The dome on a robot's head is cut off flat at the back. This part closes the opening, carries a phone cradle behind it and fastens the dome to the head.

Heights are from the underside of the head's disc, widths from the centre line.
- Dome: clear acrylic. On the cut plane its edge is a half circle of 63.3 mm outer and 60 mm inner radius, centred at height 0. The joint is permanent and should hardly show.
- Head: a bar 10 mm square under the disc, its rear face in line with the cut, with M3 threads 34 mm to each side at height -5.
- Cradle: screws 29 mm to each side at height 21.5, with nuts inside the dome.
- The phone, 0.2 kg, looks forward through this part; its lens is 50 mm to one side at height 18.5.
- The dome must come off for service.
- 20 a year, indoors.

The phone looks through this wall, and the dome is cemented to it, so it is clear acrylic like the dome. The joint then nearly disappears, and both move alike with heat.

It is laser-cut from 3 mm sheet. The cut leaves stress in the edge, which cement would turn into fine cracks, so the piece is annealed at 80 C first.

The upper outline is a half circle of 63.3 mm radius, flush with the dome's outside, and the dome's whole edge bears on the flat face. No hole or edge lies in front of the lens. Below the disc the wall goes on straight for 12 mm, which covers the 10 mm bar.

There, two 3.4 mm holes take the screws into the bar; undoing them frees the wall's end of the dome. Two more holes at height 21.5 carry the cradle. All four are wider than their M3 screws, so the threads don't press on the acrylic.

The model, in CadQuery:

```python
"""Back wall. Drawn flat: x across the head, y up, with the underside of the head's disc at y = DISC_Z, not at 0."""

import cadquery as cq

DOME_R = 102
DISC_Z = 220.5
DOME_CUT, WALL_T = 80, 3  # the dome is cut off flat this far behind its centre
HEAD_BAR = 10
WALL_BOLT_X = 34
CRADLE_BOLTS = [(x, 242) for x in (-29, 29)]
SIDES = (-1, 1)
CLEAR = {2: 2.4, 2.5: 2.9, 3: 3.4, 4: 4.5, 5: 5.5, 6: 6.6}
WALL_R, WALL_BOLT_Z = (DOME_R ** 2 - DOME_CUT ** 2) ** 0.5, DISC_Z - HEAD_BAR / 2
WALL_BOLTS = [(s * WALL_BOLT_X, WALL_BOLT_Z) for s in SIDES]

result = (
    cq.Workplane("XY")
    .moveTo(WALL_R, DISC_Z)
    .threePointArc((0, DISC_Z + WALL_R), (-WALL_R, DISC_Z))
    .lineTo(-WALL_R, DISC_Z - HEAD_BAR - 2)
    .lineTo(WALL_R, DISC_Z - HEAD_BAR - 2)
    .close()
    .pushPoints(CRADLE_BOLTS + WALL_BOLTS)
    .circle(CLEAR[3] / 2)
    .extrude(WALL_T)
)
```
